In the frame of a cross trainer, a horizontal steel beam, 60 mm wide and 80 mm high, stands out from the front of an 80 mm square post. Both tubes have 6 mm walls and 9 mm corner radii. The beam carries a crank bearing 260 mm ahead of the post's face, and pedalling loads it there with up to 3 kN, upward, at every turn. Design the part that supports the beam from below against the post. The bearing's housing, 90 mm in diameter, takes up the beam's end, and a pulley turns 39 mm to one side of the centre plane. 2,000 a year.

The load makes 3 kN x 260 mm = 780 N·m at the post. The beam alone would pass that on over its 80 mm depth, as a pull of nearly 10 kN on the post's wall. A diagonal that meets the post 170 mm below the beam cuts this to 3 x 260/170 = 4.6 kN.

So the part is a square tube at 45 degrees, 240 mm long on its axis, sawn with a mitre at each end and welded in. It meets the beam 170 mm out, and its cut end reaches to 198 mm, clear of the bearing housing.

The section is 40 x 40 x 3 in S355. The beam's underside is flat for 60 - 2 x 9 = 42 mm, so a 40 mm tube lands on the flat, and it stays 19 mm from the pulley. The axial force is 4.6 x 1.41 = 6.5 kN on about 420 mm², or 15 MPa, which is low enough for a load that repeats at every turn.

The model, in FreeCAD:

```python
"""Brace, drawn upright: Z runs up its 45 degree axis, and X points forward and down.

The origin is the middle of the cut on the post's face, 170 mm below the beam.
"""

from math import sqrt
import FreeCAD as App
import Part
from FreeCAD import Vector

WALL = 3
TUBE_R = 6
BRACE_W = 40
BRACE_RUN = 170


def bar(w, h, r, start, end):
    box = Part.makeBox(w, h, end - start, Vector(-w / 2, -h / 2, start))
    upright = [e for e in box.Edges if abs(e.tangentAt(e.FirstParameter).z) > 0.9]
    return box.makeFillet(r, upright)


def hollow(w, h, start, end, wall=WALL, r=TUBE_R):
    bore = bar(w - 2 * wall, h - 2 * wall, r - wall, start, end)
    return bar(w, h, r, start, end).cut(bore)


BRACE_L = BRACE_RUN * sqrt(2)

# Side view of the brace between its two 45 degree mitres
side = Part.makePolygon(
    [
        Vector(-BRACE_W, -BRACE_W, BRACE_W),
        Vector(BRACE_W, -BRACE_W, -BRACE_W),
        Vector(BRACE_W, -BRACE_W, BRACE_L + BRACE_W),
        Vector(-BRACE_W, -BRACE_W, BRACE_L - BRACE_W),
        Vector(-BRACE_W, -BRACE_W, BRACE_W),
    ]
)
mitres = Part.Face(side).extrude(Vector(0, 2 * BRACE_W, 0))

result = hollow(BRACE_W, BRACE_W, -BRACE_W, BRACE_L + BRACE_W).common(mitres)
Part.show(result)
```
